The floor of a 41 x 20 mm steering servo has to close the case, protect the circuit board and hold the lead's rubber grommet; all heights are from the servo's underside, with the origin in its middle. The case above meets it at 4.5 mm, with M2 threads at x ±18.2, y ±7.7 for screws whose heads are 3 mm across and 0.6 high, and a spigot 39.3 x 18.3 mm that reaches down to 4.0, its corners cut off at x + y = 23.5 and rounded to a radius of 3.15; under the spigot lies a board 18.1 mm wide with its underside at 3.2 and solder pins down to 2.4. At the -x end the grommet needs a gap 5.6 mm wide from height 1.0 up, with space behind the wall for a flange 7.6 wide and 1.2 thick that passes on a 10 N pull; the track is dusty, nothing may stand below the underside, and 10,000 are needed a year.

The tray is milled from 6061 bar in two set-ups and black anodised, so it needs no casting tool. Floor and end walls are 0.8 mm thick.

The room has two steps. The upper one takes the spigot with 0.05 mm of play each side, which centres the cover. At height 3.1 a ledge 0.6 mm wide runs along both sides, where the wall steps from 0.8 to 1.4 mm. It lies 0.1 mm under the board and keeps it from dropping.

The room's corners are slanted to leave metal for the screws. Recesses 4.25 mm square and 1.5 deep keep the heads above the underside, and 3 mm of metal stays under each head. About 1.1 mm remains between recess and room.

The grommet's notch has 0.3 mm lead-ins at its mouth, because the rubber goes in oversize. Behind it a pocket 9.4 x 2 mm clears the flange, which bears on the wall.

CAD program (build123d, mm):

```python
"""Bottom cover."""

import math
from build123d import *

LENGTH = 41
WIDTH = 20
CORNER = 2
SCREW_X, SCREW_Y = 18.2, 7.7
CASE_CLEAR = 2.1
SEAM_BREAK = 0.1
WIDE_LEAD_IN = 0.3
ROOM_CORNER = 3.2
BOTTOM_H, FLOOR = 4.5, 0.8
RECESS, RECESS_H, RECESS_CORNER = 4.25, 1.5, 2
BOARD_ROOM, FLOOR_ROOM = (19.7, 9.2, 23.6), (19.7, 8.6, 21.6)
NOTCH_W, NOTCH_Z, FLANGE_POCKET = 5.6, 1, (2, 9.4, 0.8)  # the pocket's length, width and corner
SPIGOT_H = 0.5
BOARD_T = 0.8
BOARD_PLAY = 0.1
Z_BOARD = BOTTOM_H - SPIGOT_H - BOARD_T
Z_LEDGE = Z_BOARD - BOARD_PLAY
CASE_SCREWS = [(i * SCREW_X, j * SCREW_Y) for i, j in ((-1, -1), (1, -1), (1, 1), (-1, 1))]
ON_BASE = (Align.CENTER, Align.CENTER, Align.MIN)


def room_corners(size, grow=0):
    x, y, corner = size[0] + grow, size[1] + grow, size[2] + grow * math.sqrt(2)
    half = [(x, x - corner), (x, corner - x), (corner - y, y), (y - corner, y)]
    return half + [(-u, -v) for u, v in half]


def room(size, grow=0):
    """An oblong whose corners are cut off to leave metal round the case screws."""
    with BuildSketch(mode=Mode.PRIVATE) as outline:
        Polygon(*room_corners(size, grow), align=None)
        fillet(outline.vertices(), ROOM_CORNER + grow)
    return outline.sketch


def footprint(inset=0):
    with BuildSketch(mode=Mode.PRIVATE) as outline:
        RectangleRounded(LENGTH - 2 * inset, WIDTH - 2 * inset, CORNER - inset)
    return outline.sketch


def level(z):
    return Plane.XY.offset(z)


def flange_pocket():
    """The strain relief's flange lies here, against the inside of the end wall."""
    with BuildSketch(mode=Mode.PRIVATE) as pocket:
        with Locations((-BOARD_ROOM[0], 0)):
            RectangleRounded(*FLANGE_POCKET, align=(Align.MIN, Align.CENTER))
    return pocket.sketch


with BuildPart() as cover:
    extrude(footprint(), BOTTOM_H)
    chamfer(cover.edges().group_by(Axis.Z)[-1], SEAM_BREAK)
    extrude(level(Z_LEDGE) * room(BOARD_ROOM), BOTTOM_H, mode=Mode.SUBTRACT)
    extrude(level(FLOOR) * room(FLOOR_ROOM), BOTTOM_H, mode=Mode.SUBTRACT)
    with BuildSketch():
        with GridLocations(LENGTH, WIDTH, 2, 2):
            RectangleRounded(2 * RECESS, 2 * RECESS, RECESS_CORNER)
    extrude(amount=RECESS_H, mode=Mode.SUBTRACT)
    with Locations((-LENGTH / 2, 0, NOTCH_Z)):
        Box(2 * CORNER, NOTCH_W, BOTTOM_H, align=ON_BASE, mode=Mode.SUBTRACT)
    extrude(level(NOTCH_Z) * flange_pocket(), BOTTOM_H, mode=Mode.SUBTRACT)
    with BuildSketch(Plane.YZ.offset(-LENGTH / 2)):
        with Locations((0, BOTTOM_H)):
            Trapezoid(NOTCH_W + 2 * WIDE_LEAD_IN, WIDE_LEAD_IN, 45, rotation=180, align=(Align.CENTER, Align.MIN))
    extrude(amount=CORNER, mode=Mode.SUBTRACT)
    with Locations(*CASE_SCREWS):
        Hole(CASE_CLEAR / 2)

result = cover.part
```
